- Purpose: at a robot's elbow, this lever joins two levelling rods so that the tool stays level.
- Datum: elbow axis (along y) and the arm's middle plane; x forward, z up, the part at negative y.
- It swings on a shaft with two taper roller bearings, 90 mm outside, cup backs at y = −199 and −292. A seal and an end cover, also 90 mm, close the two ends.
- Rear rod pin: x −375, z 140, seated on a face at y = −362 that looks outward. Shank 36 mm, 22 mm deep, M12 screw.
- Front rod pin: x 312, z 320, on a face at y = −178 that looks inward. Shank 46 mm, 16 mm deep, M12 screw.
- Rod forces at rest: 4.8 kN rear, 7.5 kN front; double when braking.
- The elbow fork turns inside y = −160.
- Dusty hall; the bearings are greased. 200 a year.

The two pins' faces lie 184 mm apart sideways, so a flat plate cannot join them. A sand casting in ductile iron can. Its 26 mm web is skewed by 10.5° and runs into both pin bosses and the hub, without a step that would bend.

The front rod pulls hardest, so a 48 mm wide rib runs straight from the hub to its boss. The rear arm manages with the web alone, and a window lightens the web where it is broadest.

The hub is 126 mm round and leaves 18 mm of iron outside the bearings. It reaches from y = −166 to −335, 6 mm clear of the fork. The casting keeps 4 mm of stock on hub ends and pin faces. It is milled from both sides, since one pin looks inward and the other outward. A plugged hole into the hub lets grease in.

The part in CadQuery (millimetres):

```python
"""Link."""

import math
import cadquery as cq

STOCK = 4  # left on a casting where it is machined
LEAD = 0.8  # lead-in chamfer of bores and shaft ends
PITCH = {3: 0.5, 4: 0.7, 5: 0.8, 6: 1, 8: 1.25, 10: 1.5, 12: 1.75, 16: 2, 20: 2.5, 24: 3}  # ISO 261, coarse


def left(x=0, y=0, z=0):
    return cq.Location((x, y, z), (1, 0, 0), -90)


def right(x=0, y=0, z=0):
    return cq.Location((x, y, z), (1, 0, 0), 90)


PLUG = (10, 1, 8)  # blanking plug DIN 906: thread, pitch, length

REAR_X, REAR_Z, REAR_Y = -375, 140, -390  # rear levelling rod, from the shoulder and from the elbow
FRONT_X, FRONT_Z, FRONT_Y = 312, 320, -150  # front levelling rod, from the elbow and from the wrist pivot
LINK_BEARING = 90  # outer diameter of a 30210, ISO 355
SMALL_EYE, SMALL_SHANK, SMALL_SOCKET = 88, 36, 22  # pivot with BS2-2206-2RS
LARGE_SHANK, LARGE_SOCKET = 46, 16  # pivot with BS2-2208-2RS
EYE_MIDDLE = 28
PIN_GRIP = 18
TOOLING = 6.8  # holes that hold a casting on the mill's plate

LINK_HUB, LINK_Y, LINK_CUPS = 126, (166, 335), (199, 292)  # the hub's ends and the backs of its bearing cups, to the right
LINK_MIDDLE, LINK_SKEW, LINK_WEB, LINK_RIB = -268, 10.5, 26, 48
LINK_SIDE = [(-30, -55, 0), (55, -30, 0), (350, 290, 0), (279, 358, 0), (120, 285, 250), (-290, 322, 130), (-415, 160, 0), (-385, 105, 0), (-200, 80, 250)]
LINK_WINDOW = [(-160, 220, 14), (-35, 220, 14), (-35, 268, 14), (-160, 268, 14)]
LINK_RIB_SIDE = [(0, 0, 0), (52, -32, 0), (354, 288, 0), (315, 322, 0)]
LINK_BOSS, LINK_BOSS_LENGTH, REAR_BOSS_LENGTH = 110, 56, 48
LINK_PLUG = cq.Location((0, 0, 0), (0, 1, 0), 70) * cq.Location((0, 17 - LINK_Y[1], LINK_HUB / 2))
REAR_PIN_Y = REAR_Y + EYE_MIDDLE
FRONT_PIN_Y = FRONT_Y - EYE_MIDDLE
REAR_PIN_HIGH = right(REAR_X, REAR_PIN_Y, REAR_Z)
FRONT_PIN_HIGH = left(FRONT_X, FRONT_PIN_Y, FRONT_Z)
LINK_ENDS, LINK_CORE = [left(y=-LINK_Y[0]), right(y=-LINK_Y[1])], 78


def outline(plane, corners):
    """A closed wire through corners (x, y, radius)."""
    wire = plane
    for i, (x, y, radius) in enumerate(corners):
        corner = cq.Vector(x, y)
        back = (cq.Vector(*corners[i - 1][:2]) - corner).normalized()
        on = (cq.Vector(*corners[(i + 1) % len(corners)][:2]) - corner).normalized()
        half = back.getAngle(on) / 2
        start = corner + back * (radius / math.tan(half))
        wire = wire.lineTo(start.x, start.y) if i else wire.moveTo(start.x, start.y)
        if radius:
            crown = corner + (back + on).normalized() * (radius / math.sin(half) - radius)
            end = corner + on * (radius / math.tan(half))
            wire = wire.threePointArc((crown.x, crown.y), (end.x, end.y))
    return wire.close()


def slab(corners, y0, y1, edge=0):
    """A side view (x, z, radius) drawn out from y0 to y1, with its rims rounded."""
    part = outline(cq.Workplane("XZ", origin=(0, max(y0, y1), 0)), corners).extrude(abs(y1 - y0))
    return part.faces("|Y").edges().fillet(edge) if edge else part


def barrel(x, z, d, y0, y1, edge=0):
    """A boss across the robot from y0 to y1."""
    part = cq.Workplane("XZ", origin=(x, max(y0, y1), z)).circle(d / 2).extrude(abs(y1 - y0))
    return part.edges("%CIRCLE").fillet(edge) if edge else part


def turned(at, outside):
    """A round piece from its outside, each (diameter, z) from the bottom up."""
    section = [(0, outside[0][1]), *((d / 2, z) for d, z in outside), (0, outside[-1][1])]
    return cq.Workplane("XZ").polyline(section).close().revolve().val().moved(at)


def seat(at, d, depth=0, lead=0):
    """The cut of a machined face or bore."""
    top = STOCK + 0.5
    if lead:
        return turned(at, [(d, -depth), (d, -lead), (d + 2 * lead, 0), (d + 2 * lead, top)])
    return turned(at, [(d, -depth), (d, top)])


def through_hole(at, d, depth):
    return turned(at, [(d, -depth - 1), (d, 0.5)])


def tapped(at, thread, length, pitch=None):
    """A blind thread and its core hole."""
    pitch = pitch or PITCH[thread]
    core = round(thread - pitch, 1)
    return turned(at, [(core, -length - 3 * pitch), (core, -length), (thread, -length), (thread, 0.5)])


def link_casting():
    link = (
        slab(LINK_SIDE, -LINK_WEB / 2, LINK_WEB / 2, 8)
        .cut(slab(LINK_WINDOW, -LINK_WEB, LINK_WEB))
        .union(slab(LINK_RIB_SIDE, -LINK_WEB / 2 - 6, LINK_RIB - LINK_WEB / 2 - 6, 12))
        .rotate((0, 0, 0), (0, 0, 1), LINK_SKEW)
        .translate((0, LINK_MIDDLE, 0))
    )
    return (
        link.union(barrel(0, 0, LINK_HUB, -LINK_Y[1] - STOCK, STOCK - LINK_Y[0], 7))
        .union(barrel(FRONT_X, FRONT_Z, LINK_BOSS, FRONT_PIN_Y - LINK_BOSS_LENGTH, FRONT_PIN_Y + STOCK, 7))
        .union(barrel(REAR_X, REAR_Z, SMALL_EYE, REAR_PIN_Y - STOCK, REAR_PIN_Y + REAR_BOSS_LENGTH, 7))
        .cut(barrel(0, 0, LINK_CORE, -2 * LINK_Y[1], 0))
    )


link = link_casting()

# hub faces and link bearings
for at, end, cup in zip(LINK_ENDS, LINK_Y, LINK_CUPS):
    link = link.cut(seat(at, LINK_HUB + 6)).cut(seat(at, LINK_BEARING, abs(end - cup), LEAD))

# rear pin: its thread passes the boss
link = (
    link.cut(seat(REAR_PIN_HIGH, SMALL_EYE + 6))
    .cut(seat(REAR_PIN_HIGH, SMALL_SHANK, SMALL_SOCKET, LEAD))
    .cut(through_hole(REAR_PIN_HIGH * cq.Location((0, 0, -SMALL_SOCKET)), 12, REAR_BOSS_LENGTH - SMALL_SOCKET))
)

# front pin
link = (
    link.cut(seat(FRONT_PIN_HIGH, LINK_BOSS + 6))
    .cut(seat(FRONT_PIN_HIGH, LARGE_SHANK, LARGE_SOCKET, LEAD))
    .cut(tapped(FRONT_PIN_HIGH * cq.Location((0, 0, -LARGE_SOCKET)), 12, PIN_GRIP + 3))
)

# tooling
for x, z in ((-290, 150), (-90, 90), (20, 200), (130, 245)):
    y = LINK_MIDDLE - 16 + x * math.tan(math.radians(LINK_SKEW))
    link = link.cut(through_hole(right(x, y, z), TOOLING, 32))

# a plug's thread, and a narrow way from it through the wall
link = link.cut(tapped(LINK_PLUG, PLUG[0], PLUG[2] + 1, pitch=PLUG[1])).cut(
    through_hole(LINK_PLUG, 4, (LINK_HUB - LINK_BEARING) / 2)
)

result = link
```
